- Job: holds the rear frame of a machine's cabinet at a distance behind the welded steel base frame.
- Datum: rear face of the base frame's lower cross tube, x = 0. The tube is 80 mm high, from z = 0 to 80, and its corners have a radius of 6 mm, so the face is flat from z = 6 to 74.
- Far end: a steel plate 140 wide and 80 high, front face at x = 229, also from z = 0 to 80. Both faces are weldable steel.
- A floor sheet lies directly under the frame at z = 0.
- Load: 1.2 kN downward at the plate, which is one side's share of the cabinet with allowance for handling.
- Indoors, in a cleanroom.
- 24 a year.

This is a short cantilever between a tube and a plate that are both 80 mm high. I saw it from 80 x 80 x 4 square tube, 229 mm long, so that it is as high as both and stays level with the floor sheet. Two square saw cuts and one drilled hole are all the shaping it needs. At the root its top and bottom walls end over the cross tube's rounded corners, where the gap grows from 0.3 mm at the wall's inside to 6 mm at its outside; the weld fills it. Underneath, the seams at both ends are ground flush, as the floor sheet lies there.

With the load taken at the far side of a 12 mm plate, the root sees 1.2 kN x 0.241 m = 290 N m. The section modulus is about 28 cm³, so the stress is near 10 MPa. Strength is no issue; the size follows from the joints.

Welding all round at both ends would seal the tube, and hot air would blow through the last bit of seam. A 5 mm vent in the top wall, 40 mm from the root, lets it out.

CAD program (FreeCAD, mm):

```python
"""Outrigger. x = 0 is the root, as in the brief; z = 0 is the tube's middle, 40 mm above the brief's z = 0."""

import FreeCAD as App
import Part
from FreeCAD import Vector

DEPTH = 1300
POST = 30
TUBE_VENT = 5
TUBE = 80
TUBE_WALL = 4
TUBE_CORNER = 1.5  # outer radius of hollow sections, in walls
FRAME_X = (177, 989)
PAD_T = 12
BEARER_X = (FRAME_X[0] + TUBE / 2, FRAME_X[1] + TUBE / 2)


def pad(length, size, r):
    """Extrudes a square with corners of radius r along x."""
    box = Part.makeBox(length, size, size, Vector(0, -size / 2, -size / 2))
    return box.makeFillet(r, [e for e in box.Edges if e.BoundBox.XLength > length / 2])


def tube(length, size, wall):
    outside = pad(length, size, TUBE_CORNER * wall)
    inside = pad(length, size - 2 * wall, wall / 2)
    return outside.cut(inside)


part = tube(DEPTH - POST - PAD_T - BEARER_X[1], TUBE, TUBE_WALL)
# The vent goes through the top wall only
part = part.cut(Part.makeCylinder(TUBE_VENT / 2, TUBE, Vector(TUBE / 2, 0, 0)))

result = part
Part.show(result)
```
